- Joins a servo motor to a robot's forearm at the elbow, and carries the bearings of a bell crank that swings round the motor.
- Datum: floor of a 120 mm H7 bore in the aluminium forearm, 16 mm deep. Distances run outward. The floor may be tapped.
- Two bearings, 120 x 136 x 8 mm, from 17 to 35 mm with a 2 mm gap between them. A shim between the forearm and the nearer inner ring sets their preload.
- Motor: 80 mm square flange with corners inside a 104 mm circle, 70 mm spigot, four M5 screws on 90 mm. Its face lies 7 to 9 mm from the datum.
- Behind the floor is a greased reducer. The motor's gear must run within 0.03 mm of the bore's axis, and no grease may pass.
- The bearings carry up to about 5 kN.
- 300 a year.

Motor inside and bearings outside the same length make this a cup. Its bore is 107 mm, just wide enough for the flange's corners, which leaves a 6.5 mm wall under the bearings. A lip, 125 mm across and 3 mm thick, bears on the outermost inner ring, so that screwing the cup home squeezes the pair against the shim and preloads it.

The floor is 8 mm thick and takes two sets of M5 screws. The motor's are at its corners, on 90 mm. The mount's own four are on 95 mm, opposite the flange's flats, so their heads clear the motor. A step for an O-ring on each side of the floor keeps the grease in.

Run-out is the hard demand. I turn the cup from hollow C45 bar, then grind spigot (119.99 mm), bearing journal (120.01 mm) and motor pilot in one holding, so that they share an axis. Steel also gives the thin bearing rings a firm seat.

Grinding can't take out the play in the two fits. In a bore at the top of H7, 120.035 mm, the cup can sit 0.0225 mm off the axis, and a motor spigot at the bottom of h7, 69.97 mm, adds 0.015 mm. That makes 0.0375 mm, over the 0.03 mm allowed. So before the reducer goes in, a dial on the motor's shaft must sweep the reducer's bore, and cup or motor is shifted in its play until the dial swings 0.04 mm at most, which is 0.02 mm off the axis.

CAD program (FreeCAD, mm):

```python
"""Motor mount. A cup that holds the elbow motor inside and the crank's bearings outside; it bottoms in the hub, and an O-ring seals each side of its floor.
Spigot, journal and the motor's pilot are ground in one holding, so that they share an axis; the motor is then set by dial to bring the input gear within 0.03 of the reducer's.
z = 0 is the lip's face that the outermost bearing lies on. z rises inward, against the brief's distances, and the bore's floor, the datum, is at z = 35."""

import math
import FreeCAD as App
import Part
from FreeCAD import Vector

# screws on a bolt circle: thread, count, circle, first
CLEARANCE = {3: 3.4, 4: 4.5, 5: 5.5, 6: 6.6, 8: 9, 10: 11, 12: 13.5, 16: 18}
LEAD_IN = 0.5  # chamfer at the mouth of a seat
ELBOW_MOTOR_SPIGOT = 70  # 750 W
ELBOW_MOTOR_CORD = 1.5
ELBOW_MOTOR_BOLTS = (5, 4, 90, 45)
GROOVE_DEEP = 0.8
GROOVE_WIDE = 1.4
HUB_WALL = (44, 59)
CRANK_BEARING_BORE = 120
CRANK_LEFT = 9
CRANK_RIGHT = 27
MOUNT_LIP_D = 125
MOUNT_LIP_T = 3
MOUNT_BORE = 107
MOUNT_FLOOR_T = 8
MOUNT_BOLTS = (5, 4, 95, 0)
MOUNT_SPIGOT_D = CRANK_BEARING_BORE - 0.01  # h6: it centres the elbow's input gear
JOURNAL_PRESS = 0.01


def polar(radius, angle):
    return radius * math.cos(math.radians(angle)), radius * math.sin(math.radians(angle))


def spots(ring):
    thread, count, circle, first = ring
    return [polar(circle / 2, first + 360 * k / count) for k in range(count)]


def turned(points):
    """Revolves (radius, z) corners about z."""
    corners = [Vector(r, 0, z) for r, z in points]
    face = Part.Face(Part.makePolygon(corners + corners[:1]))
    return face.revolve(Vector(0, 0, 0), Vector(0, 0, 1), 360)


def drills(places, d):
    """Cylinders that pass right through the floor."""
    return [Part.makeCylinder(d / 2, MOUNT_FLOOR_T + 2, Vector(x, y, MOUNT_L - MOUNT_FLOOR_T - 1)) for x, y in places]


def cord_recess(spigot, cord):
    """Diameter and depth of the step for the O-ring round a motor's spigot."""
    return spigot + 2 * GROOVE_WIDE * cord, GROOVE_DEEP * cord


MOUNT_L = HUB_WALL[0] - CRANK_LEFT


def mount_profile():
    journal, spigot, pilot = (CRANK_BEARING_BORE + JOURNAL_PRESS) / 2, MOUNT_SPIGOT_D / 2, ELBOW_MOTOR_SPIGOT / 2
    lip, bore, floor, races = MOUNT_LIP_D / 2, MOUNT_BORE / 2, MOUNT_L - MOUNT_FLOOR_T, CRANK_RIGHT - CRANK_LEFT
    d, deep = cord_recess(ELBOW_MOTOR_SPIGOT, ELBOW_MOTOR_CORD)
    return [(d / 2, MOUNT_L), (spigot - 1, MOUNT_L), (spigot, MOUNT_L - 1), (spigot, races + 1), (journal, races), (journal, 0), (lip, 0), (lip, -MOUNT_LIP_T), (bore + LEAD_IN, -MOUNT_LIP_T),
            (bore, LEAD_IN - MOUNT_LIP_T), (bore, floor), (d / 2, floor), (d / 2, floor + deep), (pilot + LEAD_IN, floor + deep), (pilot, floor + deep + LEAD_IN),
            (pilot, MOUNT_L - deep), (d / 2, MOUNT_L - deep)]


mount = turned(mount_profile())
holes = drills(spots(MOUNT_BOLTS), CLEARANCE[MOUNT_BOLTS[0]])
holes += drills(spots(ELBOW_MOTOR_BOLTS), ELBOW_MOTOR_BOLTS[0])
mount = mount.cut(holes)

result = mount
Part.show(result)
```
